- This is the fixed half of a joint that lets a drone's outer arm fold 90° down. 600 a year.
- Datum: the tube's axis at the joint's face; "back" means toward the body.
- Carbon tube, 40 mm outside, ending 5 mm back. Two level M4 cross bolts hold it, 18 and 54 mm back. Two 5 mm leads and a 3 mm one pass through.
- Hinge pin: 8 mm, level across the arm, 31.5 mm below the axis at the face, with a grip of 26 mm. The moving half has a 12 mm wide tongue on it.
- Latch: two hooks, 12.4 mm apart, pull on a cross pin with a 6 mm body, 13.5 mm back and 29.1 mm up. The shut lever's tail rests 38 mm up, 74 to 84 mm back.
- A flat safety spring stands upright 85 mm back, held by an M3 screw 26.5 mm up.
- Loads: 107 N m from thrust, closing the face above the pin; about 600 N at the latch in a 3 g landing.

Hinge below, tube in the middle and latch above all lie in one upright plane, so a single extruded 6061 section can hold them: a 46 mm ring with a 12 mm rib on top and a 26 mm keel underneath. Milling cuts away what the side view doesn't need.

The tube slides 80 mm into a 40.1 mm seat and stops on a shoulder. Its bolts need no glue.

The keel becomes a fork with a 12.2 mm slot, which leaves two 6.9 mm lugs on the pin. With about 50 mm between pin and face contact, 107 N m puts 2.1 kN on them.

Two posts remain of the rib. The front one takes the catch pin in a 6.1 mm hole, and is narrow enough for the hooks to straddle. The rear one, 11 mm long, supports the lever's tail and has the spring's M3 thread in its end face.

The model, in CadQuery:

```python
"""Inner sleeve."""

import cadquery as cq

PITCH = {3: 0.5, 4: 0.7, 5: 0.8, 6: 1.0, 12: 1.75, 30: 3}
FITTED_HOLE = 4.2
LEAD_IN = 0.5
CUTTER_R = 3
SEAT_D = 40.1
SLEEVE_D, SLEEVE_FLAT, SLEEVE_BORE, SHOULDER, CABLE_CHAMFER = 46, 22.4, 37, 5, 1.2
INNER_L = 85
SLEEVE_BOLTS = (18, 54)
SPINE_Z, RIB_W, RIB_Z, KEEL_W, KEEL_Z = 23.5, 12, 38, 26, -39
HINGE_Z, KNUCKLE_R, KNUCKLE_CORNER, KNUCKLE_W, FORK_PLAY, HEEL_L, FORK_ROOF = -31.5, 7, 6, 12, 0.2, 18, -21.5
HINGE_PIN_D = 8
PIVOT = (5.5, 28.5)
CATCH_REACH = 19
PAST_CENTRE = 1
POST_L = 11
CATCH_SEAT = 6.1
CATCH_THROW = 0.4
CATCH = (PIVOT[0] - CATCH_REACH, PIVOT[1] + PAST_CENTRE)
SPRING_SCREW_Z = 26.5
SPRING_TAP = 7


def tapped(plane, d, depth):
    """A blind tapped hole, with its core drilled on by two pitches."""
    core = cq.Workplane(plane).circle((d - PITCH[d]) / 2).extrude(depth + 2 * PITCH[d])
    return cq.Workplane(plane).circle(d / 2).extrude(depth).union(core)


def outline(points, radii):
    """A closed outline as a sketch, with each corner rounded by its own radius."""
    sketch = cq.Sketch().polygon(points + points[:1])
    for (u, v), radius in zip(points, radii):
        if radius:
            sketch = sketch.reset().vertices(cq.selectors.NearestToPointSelector((u, v, 0))).fillet(radius)
    return sketch.reset()


def sleeve_section():
    """The extrusion that both halves of the fold are cut from."""
    return (
        cq.Sketch()
        .circle(SLEEVE_D / 2)
        .rect(2 * SLEEVE_FLAT, 2 * SLEEVE_D, mode="i")
        .push([(0, RIB_Z / 2)])
        .rect(RIB_W, RIB_Z)
        .reset()
        .push([(0, KEEL_Z / 2)])
        .rect(KEEL_W, -KEEL_Z)
        .reset()
        .clean()
    )


def inner_side_view():
    (cx, cz), top, post, r = CATCH, HINGE_Z + KNUCKLE_R, POST_L - INNER_L, CUTTER_R
    points = [(0, SPINE_Z), (cx + 5.5, SPINE_Z), (cx + 5.5, cz + 5), (cx - 5.5, cz + 5), (cx - 5.5, SPINE_Z), (post, SPINE_Z), (post, RIB_Z), (-INNER_L, RIB_Z),
              (-INNER_L, -SPINE_Z), (-HEEL_L, -SPINE_Z), (-HEEL_L + 7, KEEL_Z), (KNUCKLE_R, KEEL_Z), (KNUCKLE_R, top), (0, top)]
    return outline(points, [0, r, 5, 5, r, r, 2, 0, 0, 6, 4, KNUCKLE_R, KNUCKLE_CORNER, 0])


(cx, cz), slot = CATCH, KNUCKLE_W + FORK_PLAY

# The extrusion, cut to its side view
inner = (
    cq.Workplane("YZ", origin=(-INNER_L, 0, 0))
    .placeSketch(sleeve_section())
    .extrude(INNER_L + KNUCKLE_R)
    .intersect(cq.Workplane("XZ").placeSketch(inner_side_view()).extrude(SLEEVE_D, both=True))
)

# Cable bore and seat, with their lead-in chamfers
bore = (
    cq.Workplane("XY")
    .polyline([
        (0, 0),
        (0, SLEEVE_BORE / 2 + CABLE_CHAMFER),
        (-CABLE_CHAMFER, SLEEVE_BORE / 2),
        (-SHOULDER, SLEEVE_BORE / 2),
        (-SHOULDER, SEAT_D / 2),
        (-INNER_L + LEAD_IN, SEAT_D / 2),
        (-INNER_L, SEAT_D / 2 + LEAD_IN),
        (-INNER_L, 0),
    ])
    .close()
    .revolve(360, (0, 0, 0), (1, 0, 0))
)
inner = inner.cut(bore)

# Bolt holes
bolts = (
    cq.Workplane("XZ")
    .pushPoints([(-x, 0) for x in SLEEVE_BOLTS])
    .circle(FITTED_HOLE / 2)
    .extrude(SLEEVE_D, both=True)
)
inner = inner.cut(bolts)

# Fork slot
fork = (
    cq.Workplane("XY", origin=(KEEL_Z - HINGE_Z, 0, -50))
    .box(20 - (KEEL_Z - HINGE_Z), slot, FORK_ROOF + 50, centered=(False, True, False))
    .edges("|X")
    .fillet(CUTTER_R)
)
inner = inner.cut(fork)

# Hinge pin hole, with a lead-in on one side
inner = (
    inner.copyWorkplane(cq.Workplane("ZX", origin=(0, KEEL_W / 2, HINGE_Z)))
    .cskHole(HINGE_PIN_D, HINGE_PIN_D + 2 * LEAD_IN, 90)
)

# Catch seat and spring screw
catch = (
    cq.Workplane("XZ", origin=(cx, 0, cz - CATCH_THROW))
    .circle(CATCH_SEAT / 2)
    .extrude(RIB_W, both=True)
)
screw = tapped(cq.Plane.named("YZ", origin=(-INNER_L, 0, SPRING_SCREW_Z)), 3, SPRING_TAP)
inner = inner.cut(catch).cut(screw)

result = inner
```
